We hold steel screws on a driver bit with a ring magnet. Something must fix that magnet to the bit and turn with it, inside a guard that slides past.

Heights count up from the bit's working end. The bit's round shank is 4.5 mm in diameter and runs up to 25 mm, where a 6.35 mm hexagon begins. The magnet, 8 mm outside, 4.6 mm inside and 4 mm long, lies from 2 to 6 mm. A centring piece for the screw's head has an 8.2 mm bore, surrounds the magnet and ends at 10 mm; you carry it too. The guard's bore is 12.5 mm, and nothing may catch in it. Up to 100 N goes through the bit, and the screw's head can push the magnet upward. Speed: 730 rpm. 400 a year, exchanged together with the bit.

I make a sleeve that fills the shank from the magnet up to the hexagon, 19 mm long. Its top butts on the hexagon's shoulder, so a push on the magnet goes into the bit and can't shift the holder.

The bore is 4.6 mm, 0.05 mm a side over the shank. The outside is 11 mm, which leaves 0.75 mm a side in the guard. At the lower end a spigot of 8.17 mm, 4 mm long, enters the centring piece, which is bonded there; the magnet is bonded to its end face.

An M3 set screw, 12 mm above the lower end, holds the holder on the bit. The wall is 3.2 mm thick there, so a 3 mm screw stays below the surface and can't catch the guard.

It is turned from 303 stainless, which is hardly magnetic and leaves the field to the screw.

CAD program (CadQuery, mm):

```python
"""Bit holder.

z = 0 is the holder's lower end, 6 mm above the bit's working end, and z points up to the hexagon.
BIT_Z and HOLDER_Z are heights in the whole tool; here they only give the holder's length.
"""

import cadquery as cq

BOND = 0.03
BIT_Z = -131.5
BIT_L = 50
BIT_HEX_L = 25
HOLDER_D, HOLDER_SPIGOT, HOLDER_SCREW_Z, RING_MAGNET, SEAT_BORE = 11, 4, 12, (8, 4.6, 4), 8.2
BIT_IN_HEAD = 2
HOLDER_Z = BIT_Z + BIT_IN_HEAD + RING_MAGNET[2]
HOLDER_L = BIT_Z + BIT_L - BIT_HEX_L - HOLDER_Z
SET_SCREW_D, SET_SCREW_DEPTH = 3, 4.2


def holder_outside():
    spigot, r = (SEAT_BORE - BOND) / 2, HOLDER_D / 2
    return [(spigot - 0.3, 0), (spigot, 0.3), (spigot, HOLDER_SPIGOT), (r, HOLDER_SPIGOT), (r, HOLDER_L)]


bore = RING_MAGNET[1] / 2
holder = (
    cq.Workplane("XZ")
    .polyline([(bore, 0), *holder_outside(), (bore, HOLDER_L)])
    .close()
    .revolve(360, (0, 0, 0), (0, 1, 0))
)

set_screw = (
    cq.Workplane("YZ", origin=(-HOLDER_D / 2, 0, HOLDER_SCREW_Z))
    .circle(SET_SCREW_D / 2)
    .extrude(SET_SCREW_DEPTH)
)

result = holder.cut(set_screw)
```
